A small motor in a plastic housing needs a mount that passes its worm's thrust, 87 N either way, and its torque of 0.063 N m into the housing. From the motor's axis: its face has a boss 10 mm across and 2 mm high, and two M2.5 holes 16 mm apart. The lower housing ends at the axis and offers a slot 34.5 mm long and 1.8 mm wide at its mouth, with its floor 7.5 mm below the axis. The upper housing closes down on the slot's ends, and between them leaves a gap 29.4 mm wide for the mount to rise through. It has an opening 23 mm wide and 7 mm high above the axis, which this part must also cover to keep grease in. Motors reach 80 °C. Make 120,000 a year.

All the functions lie in one plane, so a flat blank does the job. I use 1.5 mm galvanised steel, pierced and blanked in a progressive die, which suits the quantity and does not creep at 80 °C as a plastic mount would. Only 1.55 mm is left between the boss's hole and each screw hole, too thin a wall for a tool that cuts all in one stroke, so the die pierces the boss's hole and the screw holes at separate stations.

The upper part is 26 mm wide and rises 7.5 mm above the axis, so it overlaps the housing's opening by 1.5 mm at the sides and 0.5 mm at the top. Below the axis it widens to 34 mm. These two ears drop into the slot, with up to 0.3 mm of play in thickness, and carry thrust and torque. They stop at the axis, so the upper housing closes over them and holds the plate down. A 10.1 mm hole centres the motor on its boss, and two 2.8 mm holes pass its screws. Corners are rounded to 0.8 mm.

The part in build123d (millimetres):

```python
"""Motor plate."""

from build123d import *

MOTOR_BOSS_D = 10
MOTOR_SCREW_SPAN = 16
PLATE_T, PLATE_SPAN, PLATE_W, PLATE_H, PLATE_CORNER, MOTOR_SCREW_HOLE = 1.5, 34, 26, 15, 0.8, 2.8

with BuildPart() as plate:
    with BuildSketch() as outline:
        Rectangle(PLATE_W, PLATE_H)
        Rectangle(PLATE_SPAN, PLATE_H / 2, align=(Align.CENTER, Align.MAX))
        fillet(outline.vertices(), PLATE_CORNER)
        Circle((MOTOR_BOSS_D + 0.1) / 2, mode=Mode.SUBTRACT)
        with GridLocations(MOTOR_SCREW_SPAN, 1, 2, 1):
            Circle(MOTOR_SCREW_HOLE / 2, mode=Mode.SUBTRACT)
    extrude(amount=PLATE_T)

result = plate.part
```
